To free the collet of a tapping chuck, the operator pushes this part back by hand against a spring; otherwise it must hold three 6.5 mm lock balls in without end play while the collet is pulled with 300 N, which presses each ball outward with about 120 N. Measured from the collet's seat toward the spindle, it slides on a 28.95 mm head, with the balls at 16 mm, centred 11.34 mm from the axis when locked and 12.75 mm when free, and a 1.2 mm wire ring of 30.2 mm outside diameter at 2.9 mm keeps it on. The body's 33.7 mm neck begins at 31 mm and seats the spring, 32.5 mm outside, 29.3 mm inside and 12.9 mm long when fitted. The head floats up to 0.5 mm either way in the body, on polyurethane rings of about 700 N/mm together, and takes the sleeve along. Stay under 40 mm across, for 2,000 a year.

Holding the balls without play calls for a wedge, so the bore has a 4° cone over them. At 300 N the balls push the sleeve back with 3 x 120 x tan 4° = 25 N. Friction at 0.1 resists with 36 N, and the spring adds to that.

A 4 mm push brings a 32.6 mm groove over the balls, with 0.3 mm to spare outside them, and a 40° ramp drives them in again on the way back. The push ends where an inner step meets the neck. As the head floats, 100 N by hand on the collet shifts it 0.14 mm and makes the travel 3.86 to 4.14 mm; the balls have room to come out from 3.7 to 4.4 mm. Forward, 0.8 mm is left before the wire ring, to take up wear.

The outside is 36 mm. A skirt 34.2 mm inside covers the first 1.3 mm of the neck against chips. Its wall is only 0.9 mm, so it is left out of the carburised case, which would make it brittle.

It is turned from 16MnCr5 tube, carburised and nickel plated, then ground inside, so that no plating lies under the balls.

CAD program (build123d, mm):

```python
"""Sleeve: z = 0 is its front face, 1.3 mm from the collet's seat, and +z points toward the spindle.

NECK_END, SEAT_Z and SLEEVE_Z are measured from the gauge face of the body's shank, and LOCK_Z from the seat.
"""

from math import radians, tan
from build123d import *

NECK_END = -49
SEAT_Z = -80  # the face on which the collet sits
BREAK = 0.3
HEAD_D = 29
LOCK_Z = 16
LAND_D = 29.2
LAND_ANGLE = 4
SLEEVE_D, SLEEVE_L, SLEEVE_Z, SLEEVE_NOSE_D, SLEEVE_NOSE_L = 36, 31, -78.7, 34.6, 3.3
SLEEVE_TRAVEL = 4
SKIRT_D = 34.2
HOOP_D, HOOP_L = 30.5, 3  # recess over the stop ring
RELEASE_D, RELEASE_Z, LAND_Z, LAND_TOP, SPRING_ROOM_D, RAMP_ANGLE = 32.6, 7.5, 13.8, 16.8, 33.1, 40
LAND_END = SEAT_Z + LOCK_Z - SLEEVE_Z + (LAND_D - HEAD_D) / 2 / tan(radians(LAND_ANGLE))
LAND_MOUTH_D = HEAD_D + 2 * (LAND_END - LAND_Z) * tan(radians(LAND_ANGLE))
RAMP_Z = LAND_Z - (RELEASE_D - LAND_MOUTH_D) / 2 / tan(radians(RAMP_ANGLE))
SKIRT_Z = NECK_END - SLEEVE_TRAVEL - SLEEVE_Z


def turned(*corners, mode=Mode.ADD):
    """Revolves a half section of corners (diameter, z) or (diameter, z, fillet radius)."""
    with BuildSketch() as section:
        with BuildLine():
            Polyline([(d / 2, z) for d, z, *_ in corners], close=True)
        make_face()
        for d, z, radius in (c for c in corners if len(c) == 3):
            fillet(section.vertices().sort_by_distance((d / 2, z))[0], radius)
    revolve(Plane.XZ * section.sketch, Axis.Z, mode=mode)


with BuildPart() as sleeve:
    turned((0, 0), (SLEEVE_NOSE_D, 0), (SLEEVE_D, SLEEVE_NOSE_L), (SLEEVE_D, SLEEVE_L - BREAK),
           (SLEEVE_D - 2 * BREAK, SLEEVE_L), (0, SLEEVE_L))
    # hoop, guide, spring room and skirt
    turned((0, 0), (HOOP_D, 0), (HOOP_D, HOOP_L), (HEAD_D, HOOP_L), (HEAD_D, LAND_TOP), (SPRING_ROOM_D, LAND_TOP),
           (SPRING_ROOM_D, SKIRT_Z), (SKIRT_D, SKIRT_Z), (SKIRT_D, SLEEVE_L - BREAK), (SKIRT_D + BREAK, SLEEVE_L),
           (0, SLEEVE_L), mode=Mode.SUBTRACT)
    # release groove, the ramp that drives the lock balls in, and the cone that wedges them
    turned((0, RELEASE_Z), (RELEASE_D, RELEASE_Z), (RELEASE_D, RAMP_Z), (LAND_MOUTH_D, LAND_Z), (HEAD_D, LAND_END),
           (0, LAND_END), mode=Mode.SUBTRACT)

result = sleeve.part
```
